Please design the block that carries the lower contacts of a 100 A outdoor fuse switch. It hangs under an insulator. Datum is the insulator's axis at its lower end, x towards the fuse, z up.

Above is a flat steel boss, 32 mm in diameter, with its face at z = −4 and an M8 thread at x = −9. Two contact strips, 22 mm wide, are clamped to the block by one M8 bolt that runs across at x = 9.5, z = −30. Their inner faces must be 22.4 mm apart, centred on y = 0. The load cable is clamped by the same bolt, so current from one strip crosses the block.

When the open fuse is lifted out, the 6 mm end of a stud rises in front of the block. The centre of its tip reaches x = 19.9, z = −34.7, and the stud leans 21° forward at the top. It must pass. Make 20,000 a year.

This is a flat foot with a lug below it, offset so that one vertical screw fits beside the lug. I investment-cast it in aluminium bronze and tin it, since it must conduct and stay clean under bolted joints outdoors.

The foot is a rounded hexagon, 8 mm thick, which covers the boss. Its 9 mm hole sits at x = −9. The lug starts at x = 0.5, so a 14 mm screw head has 2.5 mm to spare.

The lug is 16 mm long and 22.4 mm wide, which sets the strips' spacing directly. It is solid, so the current crossing it meets several hundred square millimetres and heating is no concern.

It ends at z = −39. The lower front corner has an 8 mm radius, since a square corner would be struck. The 9 mm hole lets the block sit up to 0.5 mm further forward on its M8 screw, so the corner needs more room than that. With the lug's front face at x = 17.5 it would clear the rising stud by only about 0.03 mm, and the stud could strike it. I put the face at x = 16.5: that leaves nearly 1 mm to the stud, or about 0.5 mm with the block fully forward, and 2.5 mm of wall in front of the cross bolt's hole. The strips lose 1 mm of backing at the front, which their designer must count in their free length. Only the screw's clamping keeps the block from turning, so it needs a lock washer.

CAD program (CadQuery, mm):

```python
"""Lower terminal."""

import cadquery as cq

BOSS_H = 4
LOWER_SCREW_X = -9
HINGE_PIN = (41, -32)  # from the housing's lower end
TERMINAL_BOLT, DISC_T, LUG_W = (-31.5, 2), 8, 22.4
M8_CLEAR = 9

x, z = HINGE_PIN[0] + TERMINAL_BOLT[0], HINGE_PIN[1] + TERMINAL_BOLT[1]

disc = (
    cq.Workplane("XY", origin=(0, 0, -BOSS_H))
    .polygon(6, 2 * 21)
    .extrude(-DISC_T)
    .edges("|Z")
    .fillet(6)
)

lug = (
    cq.Workplane("XZ")
    .polyline([
        (x - 9, -BOSS_H - DISC_T),
        (x + 7, -BOSS_H - DISC_T),  # clears the stud that rises in front
        (x + 7, z - 9),
        (x - 9, z - 9),
    ])
    .close()
    .extrude(LUG_W / 2, both=True)
)
lug = lug.edges("|Y").edges("<Z").edges(">X").fillet(8)
lug = lug.edges("|Y").edges("<Z").edges("<X").fillet(7)

terminal = (
    disc.union(lug)
    .copyWorkplane(cq.Workplane("XZ", origin=(x, -LUG_W / 2, z)))
    .hole(M8_CLEAR, LUG_W + 1)
    .copyWorkplane(cq.Workplane("XY", origin=(LOWER_SCREW_X, 0, -BOSS_H)))
    .hole(M8_CLEAR, DISC_T + 1)
)

result = terminal
```
